- Job: the top of a glider's cargo bay and nose. It goes on last, over the load, and the receiver takes it off by hand.
- Opening: between two flat upright walls 80 mm apart, from the nose edge to a cross wall at y 251. y runs aft from the nose, z up from the ground.
- Outer line, flush with the skins beside it, in (y, z): 0/90, 18/109, 81/125, 144/136, 217/132, 251/123.
- The cargo container's top, of 3 mm foam, lies 1.2 mm below that line. Its lifting strap, 0.15 mm thick, lies on it from y 153.5 to 172.5, with the tips doubled over.
- Adhesive tape along both long edges and across both ends holds it shut, so its edges must lie level with their neighbours.
- Suction in a 4 g pull-out: about 320 Pa.
- Kept dry, used once, 100 a year.

Tape does the holding, so the lid needs no flaps, tabs or catches, and nothing stays caught when the receiver pulls the tape off. It is one strip of card, laser-cut, with four scored folds that follow the given line.

The container leaves 1.2 mm under the flush line, and 1 mm card fits with 0.2 mm to spare, or 0.05 mm over the strap. The strap's doubled tips are 0.3 mm thick, which is 0.1 mm too much, and the lid presses them that far into the foam. It is also strong enough: across 80 mm, 320 Pa gives 0.00032 × 80² / 8 / (1² / 6) = 1.5 MPa.

The strip is 79.8 mm wide, which leaves 0.1 mm on each side. It drops in between the walls without force, and the tape has hardly a gap to bridge. The folds run straight across and stiffen the lid in that direction.

The part in build123d (millimetres):

```python
"""Cargo lid. Lies between the keels from the nose to the rear former. It goes on last, over the load, and the keel tapes close it."""

import math
from build123d import *

SKIN = 1
THICK = 3  # keels
GLUE = 0.1  # glue line, and play on each side of a tab
SCORE_WIDTH, SCORE_DEPTH = 0.6, 0.25  # every fold is scored on its outer face
KEEL_X = 43
SKID_DEPTH = 20  # under the belly
BODY_NOSE = ((0, 90), (64, 90))  # (y, z) at the keel and at the root
BODY_TOP = (  # slope of a facet, y of its rear crease at the keel and at the root
    (46, 18, 81), (14.5, 81, 100), (10, 144, 142), (-3, 217, 208), (-15, 283, 222), (-1, 337, 230), (7, 350, 236))
BODY_CHIN = ((-39, 77, 87), (-28, SKID_DEPTH, 82))  # slope, z of its rear crease at the keel and at the root
BELLY_END = (210, 176)  # where the level belly ends, at the keel and at the root
BELLY_RISE, TAIL_RISE = 25, 37  # slopes of the two rear facets underneath
DECK = ((-15, 251), (-19, 296))  # between the fins: slope and rear y of the lid's last facet and of the deck's first
TAIL_DEPTH = 1.9


def tan(degrees):
    return math.tan(math.radians(degrees))


def across(x):
    """The plane of a section: its x is the airframe's y, its y the airframe's z."""
    return Plane.YZ.offset(x)


def facet(*corners):
    return Face(Wire.make_polygon(corners))


def run(p, slope, y):
    return Vector(p.X, y, p.Z + (y - p.Y) * tan(slope))


def drop(p, slope, z):
    return Vector(p.X, p.Y + (z - p.Z) / tan(slope), z)


def meet(p, slope_p, q, slope_q):
    return run(p, slope_p, (q.Z - p.Z + p.Y * tan(slope_p) - q.Y * tan(slope_q)) / (tan(slope_p) - tan(slope_q)))


def top_line(nose, rows, k):
    line = [nose]
    for row in rows:
        line.append(run(line[-1], row[0], row[1 + k]))
    return line


def body_section(x, k):
    """Corners from the nose aft: those on top, and those underneath."""
    top = top_line(Vector(x, *BODY_NOSE[k]), BODY_TOP, k)
    under = [top[0]]
    for row in BODY_CHIN:
        under.append(drop(under[-1], row[0], row[1 + k]))
    level_end, tail = run(under[-1], 0, BELLY_END[k]), top[-1] - Vector(0, 0, TAIL_DEPTH)
    return top, [*under, level_end, meet(level_end, BELLY_RISE, tail, TAIL_RISE), tail]


def middle_section(x):
    top, under = body_section(x, 0)
    return [*top[:4], *top_line(top[4], DECK, 0), top[-1]], under


class Surface:
    """Flat facets between two sections. Creases count from 0 at the nose: 1, 2 ... on top, -1, -2 ... underneath."""

    def __init__(self, *sections):
        self.first, self.last = 1 - len(sections[0][1]), len(sections[0][0]) - 1
        self.inner, self.outer = ({k: (top if k > 0 else under)[abs(k)] for k in range(self.first, self.last + 1)} for top, under in sections)
        self.normal = {k: (self.outer[k] - self.inner[k]).cross(self.inner[k + 1] - self.inner[k]).normalized() for k in range(self.first, self.last)}

    def spot(self, u, cut, lift=0):
        """Where crease u (a fraction lies between two), lifted off the outer surface, passes through the plane cut."""
        k = math.floor(u)
        if u != k:
            return self.spot(k, cut, lift) * (k + 1 - u) + self.spot(k + 1, cut, lift) * (u - k)
        n, m = self.normal[max(k - 1, self.first)], self.normal[min(k, self.last - 1)]
        p, way = self.inner[k] + (n + m) * (lift / (1 + n.dot(m))), self.outer[k] - self.inner[k]
        return p + way * ((cut.origin - p).dot(cut.z_dir) / way.dot(cut.z_dir))

    def point(self, k, x, y, lift=0):
        """The point of facet k (from crease k to k + 1) over x, y."""
        n, p = self.normal[k], self.inner[k] + self.normal[k] * lift
        return Vector(x, y, p.Z - (n.X * (x - p.X) + n.Y * (y - p.Y)) / n.Z)

    def walls(self, first, last, lift=-SKIN):
        """The inside of the facets between two creases, each as a point and its outward normal."""
        return [(self.inner[k] + self.normal[k] * lift, self.normal[k]) for k in range(first, last)]

    def rails(self, creases, start, end, lift=-SKIN):
        return [(self.spot(u, start, lift), self.spot(u, end, lift)) for u in creases]


MIDDLE = Surface(middle_section(-KEEL_X), middle_section(KEEL_X))


def fold(faces, creases, thick, curve=0):
    """One sheet through flat faces that meet at creases: each face is extruded, each fold revolved.
    A fold is scored, and so thinner, unless it is a curve of that radius."""
    faces, normals, folds = list(faces), [face.normal_at() for face in faces], []
    for k, (a, _) in enumerate(creases):
        n, m = normals[k : k + 2]
        angle, axis = n.get_angle(m), n.cross(m).normalized()
        ridge = 1 if (faces[k].center() - a).dot(axis.cross(n)) < 0 else -1
        radius = (curve or max(thick, SCORE_WIDTH / math.radians(angle))) + thick * (ridge < 0)
        ends = []
        for j, inward in ((k, axis.cross(n) * -ridge), (k + 1, axis.cross(m) * ridge)):
            tangent = Plane(a + inward * (radius * tan(angle / 2)), z_dir=inward)
            faces[j] = faces[j].split(tangent)
            along = [(Vector(v) - a).dot(axis) for v in faces[j].vertices() if abs(tangent.to_local_coords(Vector(v)).Z) < 1e-4]
            ends.append((tangent.origin, min(along), max(along)))
        start, depth = ends[0][0], n * (thick if curve else thick - SCORE_DEPTH)
        p, q = start + axis * max(e[1] for e in ends), start + axis * min(e[2] for e in ends)
        folds.append((facet(p, q, q + depth, p + depth), Axis(start - n * (ridge * radius), axis), angle))
    with BuildPart() as sheet:
        for face, normal in zip(faces, normals):
            extrude(face, amount=thick, dir=normal)
        for profile, axis, angle in folds:
            revolve(profile, axis, angle)
    return sheet.part


BAY_X = KEEL_X - THICK
AT_NOSE = 0.01  # a skin starts this share of its facet behind the nose edge
rails = MIDDLE.rails((AT_NOSE, 1, 2, 3, 4, 4.99), across(GLUE - BAY_X), across(BAY_X - GLUE))
thick = SKIN

result = fold([facet(a, b, d, c) for (a, b), (c, d) in zip(rails, rails[1:])], rails[1:-1], thick)
```
